One rail has to serve six places in a bathroom cabinet, so we need 30,000 a year. It ties the two side panels together; at the top front it also helps to carry the basin top.

The panels' inner faces are 716 mm apart. At each end the panel offers a connector bolt on the rail's centre line and, 22 mm to each side of it along the width, 6 mm dowel holes 10 mm deep for 6 x 30 dowels. All three lie 7.5 mm from the rail's outer face. The bolt's head is caught 34 mm in from the panel, and its shank needs a 7 mm passage.

In the tightest places there is room for 67 mm of width and 25 mm of thickness. Worst load: 1,200 N at mid-length, along the width. Long edges are in view or in steam; the joints may be seen only from inside the cabinet or from below.

Six places and one part number mean that the rail must be symmetrical end to end, with all its face boring on one side. I take 15 mm melamine-faced plywood, 66 mm wide once both long edges are taped, so the bare board is 65.

Standing on edge with all 1,200 N at the middle, it sees 1,200 x 716 / 4 / 10,560 mm³ = 20 MPa. That is high for plywood, but it assumes the basin top spans nothing itself.

Each end gets a 15 mm cam seat centred 34 mm in and 12.5 mm deep, leaving a 2.5 mm floor so that the other face stays whole. A 7 mm bore in the end leads the bolt to it. The dowel holes are 24 mm deep for the 20 mm of dowel that stands out of the panel; the rest is room for glue. The router cuts the outline and seats, and an edge borer does the ends.

The part in CadQuery (millimetres):

```python
"""Rail."""

import cadquery as cq

WIDTH = 746
BOARD = 15
BAND = 0.5  # ABS edge band; sizes are as banded, and the boards are cut smaller by it
INNER = WIDTH - 2 * BOARD
RAIL_W = 66
DOWEL_D = 6
DOWEL_OFF = 22
DOWEL_EDGE_DEEP = 24
CAM_D = 15
CAM_IN = 34
CAM_FLOOR = 2.5
BOLT_BORE = 7
HANDS = (1, -1)  # left, right

RAIL_CAMS = [(end * (INNER / 2 - CAM_IN), 0) for end in HANDS]
RAIL_DOWELS = [(off, 0) for off in (-DOWEL_OFF, DOWEL_OFF)]

rail = (
    cq.Workplane("XY", origin=(0, 0, -BOARD))
    .box(INNER, RAIL_W - 2 * BAND, BOARD, centered=(True, True, False))
    .faces(">Z")
    .workplane(origin=(0, 0, 0))
    .pushPoints(RAIL_CAMS)
    .hole(CAM_D, BOARD - CAM_FLOOR)
)
for end in (">X", "<X"):
    rail = (
        rail.faces(end)
        .workplane(origin=(0, 0, -BOARD / 2))
        .pushPoints([(0, 0)])
        .hole(BOLT_BORE, CAM_IN)
        .pushPoints(RAIL_DOWELS)
        .hole(DOWEL_D, DOWEL_EDGE_DEEP)
    )

result = rail
```
